Tea water is heated on its way through a coffee brewer's tank, inside this tube, without mixing with the tank's water.

- Tank: 110 mm bore, 350 mm from floor to lid, held near 93 °C; hottest at the top.
- Duty: 1 L/min from 20 °C to at least 70 °C, for a 250 mL cup.
- Pressure: 6.2 bar.
- Ends: both rise into 6.5 mm sockets, which they bottom in 3.5 mm below the lid. From the tank's axis (x right, y back), inlet at (21.7, 19.0), outlet at (33.8, −20.3).
- Other fittings hang within 40 mm of the axis; to the right of x = 15 mm that space is free below the lid's own fittings.
- Everything enters with the lid, from above.
- Drinking water; scale.
- 3,000 a year.

Heating 1 L/min by 60 °C takes 4.2 kW, which must come from the tank's stored heat through the tube's surface. That calls for length: 16.5 turns at a mean radius of 46 mm give 4.8 m, and about 5 m with the ends. I estimate 80 °C at the outlet, to be tested.

The tube is stainless 304, 6.35 mm outside with a 0.9 mm wall. At 6.2 bar the hoop stress is 0.62 × 4.55 / 1.8 = 1.6 MPa, so pressure does not set the wall.

The turns clear the tank's wall by 5.8 mm and leave 42.8 mm of radius for the other fittings. The end bends swing out past the turns, to 3.5 mm from the wall. A 10 mm pitch leaves 3.6 mm between turns for the tank's water to move. They hang in the upper part, where it is hottest.

The inlet's long leg goes down inside, so the water rises toward the hot top. That leg is bent first and the turns are wound round it. End bends have a 26 mm radius, four diameters.

The part in FreeCAD (millimetres):

```python
"""Coil. The origin is on the tank's axis, level with the tube's ends, 3.5 mm below the lid; z points up."""

import math

import FreeCAD as App
import Part
from FreeCAD import Vector

TUBE_WALL = 0.9
PIPE_D = 6.35
COIL_R, COIL_PITCH, COIL_START, COIL_SWEEP = 46, 10, 83, 5932  # 5 m of tube warm 1 L/min to about 80 C
COIL_DROP, COIL_BEND, TUCKS, GRIP = 45, 26, (90, 118), 10


def turned(angle):
    return App.Rotation(Vector(0, 0, 1), angle)


COIL_ENDS = [(angle, way * tuck, way)
             for angle, tuck, way in zip((COIL_START, COIL_START + COIL_SWEEP), TUCKS, (-1, 1))]

high = COIL_SWEEP / 360 * COIL_PITCH
helix = (
    Part.makeHelix(COIL_PITCH, high, COIL_R)
    .Edges[0]
    .mirror(Vector(0, 0, 0), Vector(0, 0, 1))
    .rotated(Vector(0, 0, 0), Vector(0, 0, 1), COIL_START)
    .translated(Vector(0, 0, -COIL_DROP))
)
edges = [helix]
for end, (angle, tuck, way) in enumerate(COIL_ENDS):  # each end tucks inward, then rises to the lid
    centre = turned(angle).multVec(Vector(COIL_R - COIL_BEND, way * GRIP, -COIL_DROP - end * high))

    def at(turn, y=0, z=0):
        return centre + turned(angle + turn).multVec(Vector(COIL_BEND, way * y, z))

    bow = Part.Arc(at(0), at(tuck / 2), at(tuck)).toShape()
    joint = helix.ParameterRange[end]
    spline = Part.BSplineCurve()
    spline.interpolate(
        Points=[helix.valueAt(joint), at(0)],
        InitialTangent=helix.tangentAt(joint) * way,
        FinalTangent=bow.tangentAt(bow.FirstParameter),
    )
    half = COIL_BEND * math.sqrt(0.5)
    edges += [
        spline.toShape(),
        bow,
        Part.LineSegment(at(tuck), at(tuck, GRIP)).toShape(),
        Part.Arc(at(tuck, GRIP), at(tuck, GRIP + half, COIL_BEND - half),
                 at(tuck, GRIP + COIL_BEND, COIL_BEND)).toShape(),
        Part.LineSegment(at(tuck, GRIP + COIL_BEND, COIL_BEND),
                         at(tuck, GRIP + COIL_BEND, COIL_DROP + end * high)).toShape(),
    ]
path = Part.Wire(edges)


def swept(radius):
    circle = Part.Circle(path.OrderedVertexes[0].Point, Vector(0, 0, 1), radius)
    return path.makePipeShell([Part.Wire(circle.toShape())], True, False)


result = swept(PIPE_D / 2).cut(swept(PIPE_D / 2 - TUBE_WALL))
Part.show(result)
```
